One piece is to hold a servo motor's rear bearing in place and carry the resolver's stator behind it. Datum: the bearing's rear face, z 0, rearward, on the shaft axis.

The bearing's outer ring is 42 mm across and pushes rearward with 150 N. Its 42 mm housing bore runs on to the wall at z 2, which has M4 threads on a 64 mm circle at 0°, 120° and 240°. The resolver's stator, 52.4 × 10 mm, must start at z 4 and stay concentric; its rotor's 24 mm sleeve passes through. A spring ring, with three M3 screws on 64 mm at 60°, 180° and 300°, presses on the stator's rear face. A plug 9 mm across stands at radius 33.5 mm, 30°.

The cap around it is 80 mm inside. About 115 °C; 1,500 a year.

Bearing and resolver must share an axis, so both of the retainer's pilots are round seats that a lathe can cut from one bar. Free-cutting steel machines quickly and is stiff enough to clamp through.

The front pilot is 41.96 mm across and 2.3 mm long. The bore beyond the bearing is only 2 mm deep, so the flange stays 0.3 mm off the wall and all the clamping force goes into the outer ring. A 37 mm through bore clears the inner ring and the sleeve.

A floor at z 4 sets the resolver's station, and a 52.44 mm bore centres it. Between that bore and the front pilot the floor is only 1.7 mm thick, and all the clamping force crosses it, so the M4 screws are tightened to 0.8 N m and no more. That gives about 1 kN each, ample against 150 N; the usual 3 N m would bend the floor. The rim ends at 13.8 mm, 0.2 mm below the stator's rear face, so the spring ring bends down and grips.

The outside is 76 mm, inside the cap. M4 heads sit in 8 mm counterbores, and a 10 mm notch, open to the rim, clears the plug.

The model, in CadQuery:

```python
"""Bearing retainer."""

import cadquery as cq

PILOT_PLAY = 0.04
LEAD = 0.5  # lead-in chamfer
REAR_STOP_D = 37
REAR_BEARING = (20, 27, 42, 12)  # 6004
WAY_R = 33.5
WAY_W = 10
SIGNAL_ANGLE = 30
BRAKE_ANGLE = 60
RESOLVER_D = 52.4
RETAINER_D, RETAINER_PILOT, RETAINER_FLOOR, RETAINER_L, RETAINER_PCD = 76, 2.3, 4, 13.8, 64  # it bears on the bearing alone, 0.3 off the wall
RETAINER_SEAT = 6.5  # height of its screws' seats
CLEAR = {2.5: 2.8, 3: 3.4, 4: 4.5, 8: 9}
M4_SEAT_D = 8


def holes(start, d, z):
    """Three round holes on the pitch circle, upward from z."""
    return (
        cq.Workplane("XY", origin=(0, 0, z))
        .polarArray(RETAINER_PCD / 2, start, 360, 3)
        .circle(d / 2)
        .extrude(RETAINER_L)
    )


def way_notch():
    """Room for the resolver's socket and plug, open to the rim."""
    return (
        cq.Workplane("XY")
        .center(RETAINER_D / 2, 0)
        .slot2D(RETAINER_D - 2 * WAY_R + WAY_W, WAY_W)
        .extrude(RETAINER_L)
        .rotate((0, 0, 0), (0, 0, 1), SIGNAL_ANGLE)
    )


pilot_r = (REAR_BEARING[2] - PILOT_PLAY) / 2
rim_r = RETAINER_D / 2
bore_r = (RESOLVER_D + PILOT_PLAY) / 2

RETAINER_OUTSIDE = [
    (pilot_r - LEAD, 0),
    (pilot_r, LEAD),
    (pilot_r, RETAINER_PILOT),
    (rim_r - LEAD, RETAINER_PILOT),
    (rim_r, RETAINER_PILOT + LEAD),
    (rim_r, RETAINER_L - LEAD),
    (rim_r - LEAD, RETAINER_L),
]
RETAINER_BORE = [
    (bore_r + LEAD, RETAINER_L),
    (bore_r, RETAINER_L - LEAD),
    (bore_r, RETAINER_FLOOR),
    (REAR_STOP_D / 2, RETAINER_FLOOR),
    (REAR_STOP_D / 2, 0),
]

retainer = (
    cq.Workplane("XZ")
    .polyline([*RETAINER_OUTSIDE, *RETAINER_BORE])
    .close()
    .revolve(360, (0, 0, 0), (0, 1, 0))
    .cut(holes(0, CLEAR[4], 0))
    .cut(holes(0, M4_SEAT_D, RETAINER_SEAT))
    .cut(holes(BRAKE_ANGLE, 3, 0))
    .cut(way_notch())
)

result = retainer
```
